A steel drive tube passes from a dry robot forearm into a greased gearbox. A lip seal parts the two, but the soft tube is no fit track for it. Design the track.

Distances are from the tube's front end.

- The tube is ground to 50 mm over its last 56 mm, and is 50.8 mm behind that.
- A keyseat lies between 4 and 26 mm. A gear's hub later covers the first 35 mm.
- The seal is 56 × 72 × 8 mm and sits between 44 and 52 mm. It is pushed in over the tube's front end, before the key and the hub are fitted, where nobody can guide its lip by hand.
- The tube turns at up to 1,830 rpm, either way, and often reverses.
- The track must stay put and let no grease pass beneath it.
- Quantity: 3,000 a year.

At 56 mm and 1,830 rpm the lip runs at π × 0.056 × 1,830 / 60 = 5.4 m/s. That calls for a hard, smooth track, so the sleeve is 16MnCr5, turned from tube, case hardened and ground. It is plunge ground, because a spiral grinding mark would pump grease one way.

The hub leaves 21 mm of tube up to the 50.8 mm shoulder. The sleeve is 20 mm long and is pressed against that shoulder. Its 56 mm track is 14 mm long, and the seal sits within it.

The front 6 mm taper to 52 mm. The lip therefore passes the 50 mm tube and its keyseat without touching, then climbs the cone.

The bore is 49.96 mm, a press of 0.04 mm. That holds and seals it, at no more than 210,000 × 0.04 / 50 = 168 MPa of hoop stress.

CAD program (CadQuery, mm):

```python
"""Seal sleeve. The front seal's track, pressed onto the J4 tube: the lip clears the tube's end and keyseat, and climbs the cone.

z = 0 is the sleeve's rear end, against the shoulder 56 mm from the tube's front end; z runs toward that front end.
"""

import cadquery as cq

PRESS = 0.04
TUBES = dict(J4=dict(fit=50))
FRONT_SEAL = dict(bore=56)
SEAL_SLEEVE = dict(long=20, cone=6, tip=52)  # its lead-in is that of DIN 3760

s = SEAL_SLEEVE
edge = 0.3
inside = (TUBES["J4"]["fit"] - PRESS) / 2
outside = FRONT_SEAL["bore"] / 2

result = (
    cq.Workplane("XZ")
    .polyline([
        (inside, 0),
        (outside, 0),
        (outside, s["long"] - s["cone"]),
        (s["tip"] / 2, s["long"]),
        (inside, s["long"]),
    ])
    .close()
    .revolve(360, (0, 0, 0), (0, 1, 0))
    .faces("<Z").edges().chamfer(edge)
    .faces(">Z").edges(cq.selectors.RadiusNthSelector(0)).chamfer(edge)
)
```
